The chest is the front shell of a library robot's torso and frames the open recess for books.

Heights are from the floor, depths ahead of the drive axle, in mm.
- Torso outline: 500 wide with its front at 212 ahead, at height 276; 454 and 191 at 480; 382 and 75 at 790.
- Recess: an opening 226 × 342 with corners of 18, leaning back 20°, its centre 601 up and 106 ahead. A liner flange 256 wide lies behind it.
- Two bars 256 long cross the opening, 97 and 152 below its centre along the slope, with M3 screws at ±122.5.
- Side edges pass 155 out and 188 ahead at height 276, 217 and 83 at 480, 177 and 16 at 790.
- Top: a cap sloping up to the rear at 20°, 797 high at 62 ahead; leave 1 mm.
- Foot: at height 276, as a laser scanner looks out through the slot below.
- Fixing: printed cleats, glued behind its foot and top, hold it on the frame.
- Load: braking presses 10 kg of books on the bars with 20 N. A frame carries their weight.
- White, wipeable; 200 a year.

A large, curved shell with little load, 200 times a year: I vacuum form it from ABS, with a wall of 3 mm, and paint it white. The tool stands 280 mm high and about doubles the sheet's area, so the sheet starts at 6 mm. One tool gives the outside and the bevelled hollow together.

Round the opening I leave a flat of 258 × 356 mm. That gives 16 mm at each side, which backs the liner's flange and carries the ends of both bars. The four screw holes are 3.4 mm.

From this flat a bevel runs out to a crease, 300 mm wide near the foot and 278 mm near the top. It opens outward, so the sheet leaves the tool. The crease has a radius of 7 mm, as a sharp one would thin the sheet. The corner between flat and bevel is still drawn sharp; it needs a radius of 3 mm on its back before the tool is made.

The front stands 8 mm proud of the torso's outline at the foot and about 1 mm from mid-height up; a facet at each side leads down to the edge. The flanks are formed on with 5° of draft and then trimmed off along the side edges. Opening, top and foot are trimmed too.

The model, in CadQuery:

```python
"""Chest. z is the height from the floor, and the front faces -y: 212 ahead of the drive axle is y = -212."""

import math
import cadquery as cq

WALL = 3
SEAM = 1
BULGE = 0.094  # how far the corners of a section stand out beyond an ellipse
TORSO_Z = 276
TORSO = [
    (230, 253, -212, 223), (276, 250, -212, 220), (400, 238, -206, 212), (480, 227, -191, 206),
    (610, 211, -148, 196), (720, 199, -105, 188), (790, 191, -75, 182), (930, 175, -16, 170)]
STRIPE = [  # the groove between the chest and the shell beside it: z, angles from the front of the chest's crease, its edge and that shell's edge, how far the chest stands proud
    (230, 17, 25, 29.5, 8), (276, 27, 35, 39.5, 8), (320, 35.5, 43.5, 48, 8), (370, 46, 53, 57.5, 7), (420, 55, 61, 65.5, 4),
    (480, 61, 64.5, 69, 1), (560, 62, 65.5, 70, 1), (650, 60.5, 64, 68.5, 1), (740, 57.5, 61, 65.5, 1), (830, 55, 58.5, 63, 1), (930, 53.5, 57, 61.5, 1)]
FLANK_CUT = 55  # the stripe's edges are cut along this direction, in degrees from the front
SHOULDER = cq.Plane((0, -62, 797), (1, 0, 0), (0, -math.sin(math.radians(20)), math.cos(math.radians(20))))  # the torso's sloping top
MOUTH_TILT = 20
MOUTH = cq.Plane((0, -106, 601), (1, 0, 0), (0, -math.cos(math.radians(MOUTH_TILT)), math.sin(math.radians(MOUTH_TILT))))
MOUTH_W, MOUTH_H, MOUTH_R = 226, 342, 18
LEDGE_W, LEDGE_H, LEDGE_R = 258, 356, 24  # the flat round the opening
FRAME_FOOT, FRAME_TOP, FRAME_R, CREASE_R = (150, 392), (139, 785), 34, 7  # half width and z of the bevelled frame's crease
RAIL_SCREW_X = 122.5
RAIL_V, SILL_BAR_V = -97, -152  # along the mouth, from its middle
CLEAR = {3: 3.4, 4: 4.5, 5: 5.5, 6: 6.6, 8: 8.4}  # clearance holes, by the screw's size


def row_at(rows, z):
    """The sizes at height z, on a smooth curve through the rows."""
    k = min(max(sum(r[0] <= z for r in rows) - 1, 0), len(rows) - 2)
    before, a, b, after = rows[max(k - 1, 0)], rows[k], rows[k + 1], rows[min(k + 2, len(rows) - 1)]
    step = b[0] - a[0]
    t = (z - a[0]) / step
    return [(1 + 2 * t) * (1 - t) ** 2 * a[i] + t * t * (3 - 2 * t) * b[i]
            + step * t * (1 - t) * ((1 - t) * (b[i] - before[i]) / (b[0] - before[0]) - t * (after[i] - a[i]) / (after[0] - a[0])) for i in range(1, len(a))]


def skin_point(rows, turn, z):
    """The skin at height z, turn degrees round from the front."""
    half, front, rear = row_at(rows, z)
    t = math.radians(turn)
    full = 1 + BULGE * math.sin(2 * t) ** 2
    return cq.Vector(half * full * math.sin(t), (front + rear) / 2 - (rear - front) / 2 * full * math.cos(t), z)


def skin_normal(rows, turn, z):
    """The direction outward from the skin there."""
    along = skin_point(rows, turn + 0.1, z) - skin_point(rows, turn - 0.1, z)
    return along.cross(skin_point(rows, turn, z + 1) - skin_point(rows, turn, z - 1)).normalized()


def under_skin(rows, turn, z, depth):
    """The point at height z that lies depth under the skin."""
    normal = skin_normal(rows, turn, z)
    level = cq.Vector(normal.x, normal.y, 0)
    return skin_point(rows, turn, z) - level * (depth / level.dot(level))


def halve(is_past, low, high):
    """The value between low and high at which is_past turns true."""
    for _ in range(24):
        middle = (low + high) / 2
        low, high = (low, middle) if is_past(middle) else (middle, high)
    return low


def steps(first, last, count):
    return [first + (last - first) * k / count for k in range(count + 1)]


def loop(points, like):
    """A closed spline, with its knots spaced like the points of another."""
    knots = [0.0]
    for a, b in zip(like, [*like[1:], like[0]]):
        knots.append(knots[-1] + (b - a).Length)
    return cq.Wire.assembleEdges([cq.Edge.makeSpline(points, periodic=True, parameters=knots)])


def shoulder_point(turn, drop=0):
    """Where the torso's skin meets its sloping top."""
    return skin_point(TORSO, turn, halve(lambda z: SHOULDER.toLocalCoords(skin_point(TORSO, turn, z)).z > -drop, 700, 930))


def chest_point(turn, z, depth=0):
    return under_skin(TORSO, turn, z, depth - row_at(STRIPE, z)[3])


def chest_body(depth):
    """The chest as a solid: a proud front, a facet down to each stripe, and drafted flanks that are trimmed off."""
    sections = []
    for z in steps(STRIPE[0][0], 860, 21):
        crease, edge, _, _ = row_at(STRIPE, z)
        front = [chest_point(t, z, depth) for t in steps(-crease, crease, 12)]
        brink = under_skin(TORSO, edge, z, depth)
        brink = brink + (brink - front[-1]).normalized() * 14
        heel_y = 60 + depth
        heel = cq.Vector(brink.x + (heel_y - brink.y) * math.tan(math.radians(5)), heel_y, z)
        corners = [front[-1], brink, heel, *(cq.Vector(-p.x, p.y, z) for p in (heel, brink)), front[0]]
        sections.append(cq.Wire.assembleEdges([
            cq.Edge.makeSpline(front, parameters=[float(k) for k in range(13)]),
            *(cq.Edge.makeLine(a, b) for a, b in zip(corners, corners[1:]))]))
    return cq.Solid.makeLoft(sections)


def rounded_ring(foot, top, radius):
    """Points round a four-sided outline with round corners; foot and top are (half width, height)."""
    half = []
    for (width, height), sign, start in ((foot, 1, -90), (top, -1, 0)):
        half += [(width - radius + radius * math.cos(a), height + sign * radius + radius * math.sin(a)) for a in map(math.radians, steps(start, start + 90, 3))]
    between = lambda a, b, shares: [(a[0] + (b[0] - a[0]) * s, a[1] + (b[1] - a[1]) * s) for s in shares]
    half = [*between((0, foot[1]), half[0], (0.45, 0.8)), *half[:4], *between(half[3], half[4], (0.08, 0.25, 0.5, 0.75, 0.92)), *half[4:], *between(half[7], (0, top[1]), (0.2, 0.55))]
    return [(0, foot[1]), *half, (0, top[1]), *((-x, y) for x, y in half[::-1])]


def book_frame(depth):
    """The bevelled hollow in the chest: from the flat round the mouth out through the crease."""
    ledge = [cq.Vector(x, v, 0) for x, v in rounded_ring((LEDGE_W / 2, -LEDGE_H / 2), (LEDGE_W / 2, LEDGE_H / 2), LEDGE_R)]
    low, high = [], []
    for k, (x, z) in enumerate(rounded_ring(FRAME_FOOT, FRAME_TOP, FRAME_R)):
        crease = MOUTH.toLocalCoords(chest_point(halve(lambda t: chest_point(t, z).x > x, -70, 70), z))
        run = cq.Vector(crease.x, crease.y, max(crease.z, 3)) - ledge[k]
        outward = (ledge[(k + 1) % len(ledge)] - ledge[k - 1]).cross(cq.Vector(0, 0, 1)).normalized()
        low.append(ledge[k] + outward * (depth * math.tan(math.atan2(run.z, run.dot(outward)) / 2)) - cq.Vector(0, 0, depth))
        high.append(low[-1] + run * 1.5)
    rings = (low, high, [cq.Vector(p.x, p.y, 90) for p in high])
    return cq.Solid.makeLoft([loop([MOUTH.toWorldCoords(p) for p in ring], ledge) for ring in rings], True)


def outline(plane, line, *corners):
    """A closed outline on plane: arcs through the points of line, three at a time, then straight from corner to corner."""
    start, *points = [plane.toLocalCoords(p).toTuple()[:2] for p in line]
    sketch = cq.Workplane(plane).moveTo(*start)
    for middle, end in zip(points[::2], points[1::2]):
        sketch = sketch.threePointArc(middle, end)
    for corner in corners:
        sketch = sketch.lineTo(*plane.toLocalCoords(corner).toTuple()[:2])
    return sketch.close()


def flank_plane(side):
    """The plane that a flank is cut from: x toward the rear, z outward."""
    a = math.radians(FLANK_CUT)
    return cq.Plane((0, 0, 0), (side * math.cos(a), math.sin(a), 0), (side * math.sin(a), -math.cos(a), 0))


def stripe_line(side, column, top=880):
    return [skin_point(TORSO, side * row_at(STRIPE, z)[column], z) for z in (258, 290, 325, 360, 400, 440, 490, 560, 640, 750, top)]


def flank_waste(side, column):
    """What is trimmed off beyond an edge of the stripe, toward the rear."""
    plane = flank_plane(side)
    line = stripe_line(side, column)
    away = plane.xDir * 400
    return outline(plane, line, line[-1] + away, line[0] + away)


def top_waste(turns, drop):
    """What is trimmed off the chest's top, seen from the front."""
    line = [shoulder_point(t, drop) for t in turns]
    up = cq.Vector(0, 0, 150)
    return outline(cq.Plane.named("XZ"), line, line[-1] + up, line[0] + up)


def mouth():
    return cq.Workplane(MOUTH).placeSketch(cq.Sketch().rect(MOUTH_W, MOUTH_H).vertices().fillet(MOUTH_R))


def chest_top():
    return top_waste(steps(-72, 72, 16), SEAM)


RAIL_SCREWS = [(x, v) for v in (RAIL_V, SILL_BAR_V) for x in (-RAIL_SCREW_X, RAIL_SCREW_X)]


def chest_inside(depth):
    body = cq.Workplane(obj=chest_body(depth)).cut(cq.Workplane(obj=book_frame(depth)))
    crease = next(face for face in body.faces().vals() if face.innerWires()).innerWires()[0]
    return body.newObject(crease.Edges()).fillet(CREASE_R - depth)


chest = (
    chest_inside(0)
    .intersect(cq.Workplane(origin=(-300, -300, TORSO_Z)).box(600, 330, 850 - TORSO_Z, centered=False))
    .cut(chest_inside(WALL))
    .cut(mouth().extrude(10, both=True))
)
for side in (-1, 1):
    chest = chest.cut(flank_waste(side, 1).extrude(350))
chest = chest.cut(chest_top().extrude(200, both=True))
chest = chest.cut(cq.Workplane(MOUTH).pushPoints(RAIL_SCREWS).circle(CLEAR[3] / 2).extrude(5, both=True))

result = chest
```
